- We need the mouth ring for the bowl of a wafer spin rinse dryer. An inflatable seal on the door presses against its inside and swells behind it, and only that locks the door.
- Datum: bowl axis and front face of the faceplate, which is 316L, 5 mm thick, with a 381 mm opening. The ring must sit true to that opening.
- Vented, the seal is 351 mm across and reaches from 8 mm ahead of the datum to 8 mm behind it. It needs 3 mm of clearance all round.
- Inflated to 1.4 bar, it needs at least 5 mm of its width free behind the ring.
- The shut door's back lies 10 mm ahead of the datum; keep 3 mm clear of it. Outside, there is room up to 388 mm across.
- Pull on the locked door: about 200 N, estimated.
- Ultrapure water, and nitrogen at up to 95 °C; no rust, no particles.
- 200 a year.

The seal presses and swells here at every cycle, so the ring's inside decides the design. I turn it from 316L, which welds to the faceplate and can be electropolished with it.

- **Bore:** 351 + 2 × 3 = 357 mm. Against the 381 mm opening that leaves a step of (381 - 357) / 2 = 12 mm for the seal to swell behind.
- **Length:** 8 mm, of which 6 mm stand ahead of the faceplate and 2 mm inside it. The seal then has 6 mm of its width behind the ring; a longer ring would take from that. The door keeps a gap of 4 mm.
- **Edges:** in front, a lead-in widens the bore by 1 mm a side over 3 mm. The rear edge has a radius of 1.5 mm, because the swollen seal bends round it and a sharp corner would cut the rubber.
- **Pilot:** 380.8 mm across, so it centres the ring within 0.1 mm before welding. The 384 mm rim rests on the faceplate.

The part in CadQuery (millimetres):

```python
"""Bowl ring. Its pilot centres it in the faceplate. The door seal meets only a lead-in, a land and a round.
z = 0 is the ring's front face, 6 mm ahead of the faceplate's front face; z counts toward the door."""

import cadquery as cq

WELD_PLAY = 0.2
BORE, WALL, MOUTH = 381, 2, 357
BOWL_R = BORE / 2 + WALL
RING_D = 24
FACE_D = 30
MOUTH_LEAD, MOUTH_LEAD_L, MOUTH_ROUND, RING_PILOT_L = 1, 3, 1.5, 2


def turn(*profile):
    """Revolves a profile of (diameter, z) about z."""
    return (
        cq.Workplane("XZ")
        .polyline([(d / 2, z) for d, z in profile])
        .close()
        .revolve(360, (0, 0), (0, 1))
    )


rim, pilot, seat = 2 * BOWL_R - 1, BORE - WELD_PLAY, RING_D - FACE_D
result = (
    turn((MOUTH + 2 * MOUTH_LEAD, 0), (rim, 0), (rim, seat), (pilot, seat), (pilot, seat - RING_PILOT_L), (MOUTH, seat - RING_PILOT_L), (MOUTH, -MOUTH_LEAD_L))
    .faces("<Z")
    .edges(cq.selectors.RadiusNthSelector(0))
    .fillet(MOUTH_ROUND)
)
```
